In a motor drive, this conductor takes 100 A at up to 778 V from a choke, past a capacitor bank, to a transistor module. The loop it forms with the negative conductor must be small.

Datum: the module's middle positive terminal.

- Module: M6 at x = -50, 0, 50, y = 0, z = 0.
- Capacitors: M6 at x = -12 and 68, y = 209.35. Choke: M6 at x = -143, y = 209.5. All three seats are at z = 94.5.
- Film 0.5 mm thick covers the negative conductor. It rises at y = 20 and turns level at z = 94.5, spanning x = -63 to 99. It must overhang by 6 mm.
- Negative strips, 14 mm wide and 1.5 thick, cross y = 20 at z = 0, at x = -28, 22 and 72.
- Other screws, with 14 mm washers, stand up through the film at x = -12 and 68, y = 97.65, 129.35 and 177.65.
- The film has 8 mm vent holes at x = -34 and 46, y = 113.5 and 193.5.
- A board's pillar, with a 7.1 mm shank, stands at x = -49, y = 68.5.
- Air gaps: 5.5 mm. Yearly: 4,000.

The loop is smallest where both conductors are wide and lie face to face. So this is a sheet 150 mm wide that follows the film up and over the capacitors, with only the film's 0.5 mm between the two. It is 1.5 mm copper, cut by laser, folded twice and tinned.

- **Choke.** A tab 24 mm wide reaches out to it. This is the narrowest path: 100 A / 36 mm² = 2.8 A/mm².
- **Module.** Three fingers, 14 mm wide, share the current. Between them the riser is cut away up to z = 12, because the negative strips pass beneath; 10.5 mm of air remains above those.
- **Screws of other polarity.** Six 29 mm holes leave 7.5 mm round their 14 mm washers.
- **Vents.** The holes are 20 mm, so the film stands in by 6 mm all round each opening, as it does along the sides.
- **Fixings.** M6 holes are 7 mm wide, for play between module, capacitors and choke. A 7.1 mm hole holds the board's pillar.

The model, in OpenSCAD:

```openscad
// Link plus plate.

$fn = 96;

HEIGHT = 680;
WIDTH = 308;
CLEAR = 6.6;  // clearance hole for M6
LINK_STANDOFF_HOLE = 7.1;
MAINS_X = -84;  // middles of the two power paths
MOTOR_X = 40;
DECK_Z = 92;
DECK_T = 3.5;
BAY_Z = 46.5;
BAY_TOP = BAY_Z + DECK_T;
MODULE_Y = 325;
IGBT = [162, 122, 17];
PHASE_PITCH = 50;
IGBT_ROWS = 137;
IGBT_PAIR = 22;
IGBT_TOP = DECK_Z + IGBT[2];
PHASES = [for (k = [-1:1]) k * PHASE_PITCH];
IGBT_PLUS = [for (x = PHASES) [x - IGBT_PAIR / 2, IGBT_ROWS / 2]];
IGBT_AT = [MOTOR_X, MODULE_Y];
DC_Y = MODULE_Y + IGBT_ROWS / 2;
CHOKE_AT = [MAINS_X, 547];
LEG = 30;
FINISH_LEAD_Y = 56;
LEAD_W = 18;
BANK_AT = [57, CHOKE_AT[1]];
CAN_PITCH = 80;
BANK_PAD_T = 3;
BANK_PAD_SQUEEZE = 0.5;
CAN_Z = BAY_TOP + BANK_PAD_T - BANK_PAD_SQUEEZE;
CAN_H = 143;
CAN_TERMINALS = 31.7;
CAN_POST = [16, 6];
CANS = [for (b = [-1, 1], a = [-1, 1]) [a, b] * CAN_PITCH / 2];
CAN_VENT = [-22, 7];
LINK_Z = CAN_Z + CAN_H + CAN_POST[1];
LINK_T = 1.5;
FILM_T = 0.5;
FILM_MARGIN = 6;
LINK_X = [-28, 122];
RISER_Y = 412;
FINGER_W = 14;
FINGER_H = 12;
LINK_TAB_W = 24;
LINK_RELIEF = 29;
VENT_HOLE = 8;
BALANCE_AT = [-42, 500];
PLUS_POST = BALANCE_AT + [22, -38];  // on a standoff

// Terminals of the cans: b picks the row of cans, c the terminal.
function bank(b, c) = [for (a = [-1, 1])
    BANK_AT + [a * CAN_PITCH, b * CAN_PITCH + c * CAN_TERMINALS] / 2];

BANK_MINUS = bank(-1, -1);
BANK_LOW_MID = bank(-1, 1);
BANK_HIGH_MID = bank(1, -1);
BANK_PLUS = bank(1, 1);
CHOKE_PLUS = CHOKE_AT + [-LEG, FINISH_LEAD_Y];
CAN_VENTS = shifted(CANS, BANK_AT + [CAN_VENT[0], 0]);

layer = LINK_T + FILM_T;  // distance from the minus plate's inner face
fingers = shifted(IGBT_PLUS, IGBT_AT);
tab = CHOKE_PLUS;
reliefs = concat(BANK_MINUS, BANK_LOW_MID, BANK_HIGH_MID);

left = LINK_X[0];
right = LINK_X[1];
tab_x = tab[0] - LEAD_W / 2;
tab_y = tab[1] - LINK_TAB_W / 2;
end = tab[1] + LINK_TAB_W / 2;
corner_r = 4;
eps = 1;

function shifted(points, by) = [for (p = points) p + by];

// The link plates have their origin on the row of the module's DC terminals.
// Here x counts from the drive's middle: the middle positive terminal, the brief's datum, is at x = 29.
function on_link(points) = shifted(points, [0, -DC_Y]);

function arc(centre, r, from, to, steps = 24) = [for (k = [0:steps])
    let (a = from + (to - from) * k / steps) centre + r * [cos(a), sin(a)]];

module discs(points, diameter) {
    for (p = points) translate(p) circle(d = diameter);
}

// From the module's terminals up and over the cans, in y and z.
module link_section() {
    start_y = -FINGER_W / 2;
    end_y = end - DC_Y + eps;  // the outline trims this end
    riser = RISER_Y + 2 * LINK_T + FILM_T - layer - DC_Y;
    top = LINK_Z + layer - IGBT_TOP;
    inner = LINK_T;
    outer = inner + LINK_T;
    low = [riser - outer, outer];
    high = [riser + inner, top - inner];
    polygon(concat(
        [[start_y, 0]],
        arc(low, outer, -90, 0),
        arc(high, inner, 180, 90),
        [[end_y, top], [end_y, top + LINK_T]],
        arc(high, outer, 90, 180),
        arc(low, inner, 0, -90),
        [[start_y, LINK_T]]
    ));
}

module outline() {
    offset(r = corner_r) offset(delta = -corner_r)
        offset(r = -corner_r) offset(delta = corner_r)
            polygon(on_link([
                [left, MODULE_Y], [right, MODULE_Y], [right, end],
                [tab_x, end], [tab_x, tab_y], [left, tab_y]
            ]));
}

module holes() {
    discs(on_link([PLUS_POST]), LINK_STANDOFF_HOLE);
    discs(on_link(concat(fingers, [tab], BANK_PLUS)), CLEAR + 0.4);
    discs(on_link(reliefs), LINK_RELIEF);
    discs(on_link(CAN_VENTS), VENT_HOLE + 2 * FILM_MARGIN);  // the cans' safety vents blow out through these
}

// Gaps to the right of each finger.
module finger_gaps() {
    for (k = [0:len(fingers) - 1]) {
        a = fingers[k][0] + FINGER_W / 2;
        b = k < len(fingers) - 1 ? fingers[k + 1][0] - FINGER_W / 2 : right + 1;
        translate([a, -HEIGHT, -1])
            cube([b - a, 2 * HEIGHT, FINGER_H + 1]);
    }
}

difference() {
    intersection() {
        rotate([90, 0, 90])
            linear_extrude(2 * WIDTH, center = true) link_section();
        linear_extrude(2 * HEIGHT, center = true)
            difference() {
                outline();
                holes();
            }
    }
    finger_gaps();
}
```
